A soft silicone fingertip needs a stiff bone inside that also forms the finger's last joint. Datum: that joint's axis; y toward the pad, z toward the tip.

- The joint sits in a fork with 8.4 mm between its ears, on a rivet with a 2.46 mm shank. A spring 3.8 mm wide hooks round the rivet's middle.
- Two coupling links, 5.6 mm over both, end on a 2 mm pin, 8 mm long, at y 6.6, z 2. The pin turns in this part.
- Silicone is moulded on from z 4.6 to 40.6. It spans y -0.3 to 11.2 at z 17 and y 6 to 16.7 at z 33, and is 11.4 and 10.4 mm wide there. It must not pull off.
- Worst load: 49 N on the pad at z 33, toward the back; the links then pull with 300 N.
- 1,500 a year.

Two jobs give two shapes: a forked joint below and a narrow blade above.

The joint is 8.2 mm wide, 0.1 mm clear of each ear. A 5.75 mm slot, open below and ending at z 4.4, takes links and spring, and leaves cheeks of about 1.2 mm. The 8 mm pin bears on 1.125 mm of each, so the links' 300 N press on them with 150 / (1.125 x 2 mm) = 67 MPa. Plastic would creep under that if the load is held, so I mill the core from 7075 aluminium. The pivot hole is reamed to 2.5 mm and the pin's to 2.05 mm, so both turn.

A solid shoulder above the slot gives the silicone a clean edge to end on. From there a blade 5 mm wide follows the curve of the tip to about z 32.6, with soft material all round it. At 49 N it bends with less than 30 MPa. A 3 mm hole across it fills with silicone and locks the tip on.

CAD program (build123d, mm):

```python
"""Distal core."""

import math
from collections import namedtuple
from functools import cache
from build123d import *

FORK_W = 8.2
SLOT_W = 5.75
PIVOT_D = 2.5
PIN_RUN_D = 2.05
CORE_SLOT_Z = 4.4
TIP_LUG = (6.6, 2)
SKIN_FROM, BLADE_W = 4.6, 5
LONG_BLADE = [(5.8, 17, 3.1), (11.4, 30.5, 2.1)]
PITCH = {1.6: 0.35, 2: 0.4, 2.5: 0.45, 3: 0.5, 4: 0.7, 8: 1}


def band(circles):
    """An outline that runs anticlockwise round circles (u, v, r); a negative r is a hollow, 0 a sharp corner."""
    circles = [(*c, 0)[:3] for c in circles]
    pairs = list(zip(circles, circles[1:] + circles[:1]))
    outward = [math.atan2(b[1] - a[1], b[0] - a[0]) - math.acos((a[2] - b[2]) / math.dist(a[:2], b[:2])) for a, b in pairs]
    on = lambda c, t: (c[0] + c[2] * math.cos(t), c[1] + c[2] * math.sin(t))
    edges = []
    for (a, b), t, t_next in zip(pairs, outward, outward[1:] + outward[:1]):
        edges.append(Edge.make_line(on(a, t), on(b, t)))
        if b[2]:
            sweep = (t_next - t) % math.tau - math.tau * (b[2] < 0)
            edges.append(Edge.make_three_point_arc(on(b, t), on(b, t + sweep / 2), on(b, t_next)))
    return Face(Wire(edges))


def outline(corners):
    """An outline through corners (u, v), or (u, v, r) where they are rounded."""
    if sum(a[0] * b[1] - b[0] * a[1] for a, b in zip(corners, corners[1:] + corners[:1])) < 0:
        corners = corners[::-1]
    circles = []
    for before, here, after in zip(corners[-1:] + corners[:-1], corners, corners[1:] + corners[:1]):
        r, at = (*here, 0)[2], Vector(*here[:2])
        back, on = (Vector(*before[:2]) - at).normalized(), (Vector(*after[:2]) - at).normalized()
        centre = at + (back + on).normalized() * (r / math.sin(math.acos(back.dot(on)) / 2)) if r else at
        circles.append((centre.X, centre.Y, math.copysign(r, on.cross(back).Z)))
    return band(circles)


def oblong(u0, u1, v0, v1, r=0):
    return outline([(u0, v0, r), (u1, v0, r), (u1, v1, r), (u0, v1, r)])


def across(side_outline, x0, x1, mode=Mode.ADD):
    extrude(Plane.YZ.offset(x0) * side_outline, x1 - x0, dir=(1, 0, 0), mode=mode)


def spun(corners, at=(0, 0, 0), way=(0, 0, 1)):
    """A round solid from its half section (radius, distance along the axis)."""
    return Plane(at, z_dir=way).location * Solid.revolve(Plane.XZ * outline(corners), 360, Axis.Z)


Hole = namedtuple("Hole", "kind at way d depth lead blind", defaults=(0, False))


def make_holes(holes):
    for h in holes:
        r = h.d / 2
        corners = [(0, 0), (r + h.lead, 0), (r, h.lead), (r, h.depth)] if h.lead else [(0, 0), (r, 0), (r, h.depth)]
        if h.kind == "tap" and h.blind:
            core, floor = (h.d - PITCH[h.d]) / 2, h.depth + 2 * PITCH[h.d]
            corners += [(core, h.depth), (core, floor), (0, floor + core * math.tan(math.radians(31)))]
        else:
            corners += [(0, h.depth)]
        add(spun(corners, h.at, h.way), mode=Mode.SUBTRACT)


def core_holes(blade):
    return [Hole("ream", (FORK_W / 2, 0, 0), (-1, 0, 0), PIVOT_D, FORK_W), Hole("ream", (FORK_W / 2, *TIP_LUG), (-1, 0, 0), PIN_RUN_D, FORK_W),
            Hole("drill", (BLADE_W / 2, *blade[0][:2]), (-1, 0, 0), 3, BLADE_W)]  # keys the silicone


def distal_core(blade):
    bridge = SKIN_FROM + 1.8
    with BuildPart() as part:
        across(band([(0, 0, 3.1), (*TIP_LUG, 2.2), (7.7, SKIN_FROM), (7.7, bridge), (-0.8, bridge), (-0.8, SKIN_FROM)]), -FORK_W / 2, FORK_W / 2)
        across(outline([(-0.8, bridge), (7.7, bridge), (blade[0][0] + 2.6, blade[0][1]), (blade[0][0] - 3, blade[0][1])]), -BLADE_W / 2, BLADE_W / 2)
        across(band(blade), -BLADE_W / 2, BLADE_W / 2)
        across(oblong(-5, 10, -5, CORE_SLOT_Z), -SLOT_W / 2, SLOT_W / 2, Mode.SUBTRACT)
        make_holes(core_holes(blade))
    return part.part


@cache
def make_distal_core():
    return distal_core(LONG_BLADE)


result = make_distal_core()
```
